The top cross tube of our robot frame is aluminium 6061, 50 mm across with a 3 mm wall. It needs a reinforcement round its middle where braces and lifting lugs can be welded on. Measure along the tube from its middle, front negative.

Four braces of 22 mm tube land on the part at 30° to the cross tube, two forward and two rearward. The forward pair's axes cross the tube's axis at +15 mm, the rearward pair's at -15 mm. Two lug plates, each 10 mm thick, stand square to the tube, centred at -62 and -36 mm. A 44 mm round boss stands on the side at 0.

When the rig is slung from the lugs, up to 950 N acts 52 mm from the tube's axis. Keep within 170 mm of the middle each way. The part goes on from the tube's end before the frame is closed. We need ten a year.

The tube's 3 mm wall is thin for 10 mm lugs to be welded to it, so a thick sleeve takes those welds and passes the load on. It is 6061-T6 like the tube, so the two weld together.

It is turned from thick tube and bored half from each end. The 50.2 mm bore leaves 0.2 mm to slide along a tube of exactly 50 mm. Extruded tube can be 0.3 mm over size, so measure it first and, if it is over 50 mm, bore the sleeve 0.2 mm wider than the tube's widest place. The outside is 62 mm, which gives a 5.9 mm wall.

Braces and lugs set the length. At 30° a 22 mm brace meets a 62 mm cylinder between 17 and 61 mm from the middle. The outer lug's far face lies at 67 mm. A length of 150 mm ends at 75 mm and leaves 8 mm for the lug's weld.

The sling load turns the sleeve with 950 × 0.052 = 49 N m. Ring welds of 3 mm throat at both ends see about 2 MPa. Leave 5 mm of one ring open on the underside: closed rings would shut in the air between sleeve and tube, and as it heats it blows through the last of the weld. All four rims have 1 mm chamfers, which also help the sleeve on to the tube.

CAD program (build123d, mm):

```python
"""Top sleeve."""

from build123d import *

SLEEVE_D, SLEEVE_BORE, SLEEVE_LENGTH = 62, 50.2, 150


def spin(*points, mode=Mode.ADD):
    """Revolves a half section (r, z) about z; a point with a third number is reached by an arc of that radius."""
    with BuildSketch(Plane.XZ) as half:
        with BuildLine():
            for a, b in zip(points, points[1:] + points[:1]):
                RadiusArc(a[:2], b[:2], b[2]) if len(b) > 2 else Line(a[:2], b[:2])
        make_face()
    revolve(half.sketch, Axis.Z, mode=mode)


with BuildPart() as sleeve:
    h, r, R = SLEEVE_LENGTH / 2, SLEEVE_BORE / 2, SLEEVE_D / 2
    spin((r + 1, -h), (R - 1, -h), (R, 1 - h), (R, h - 1), (R - 1, h), (r + 1, h), (r, h - 1), (r, 1 - h))

result = sleeve.part
```
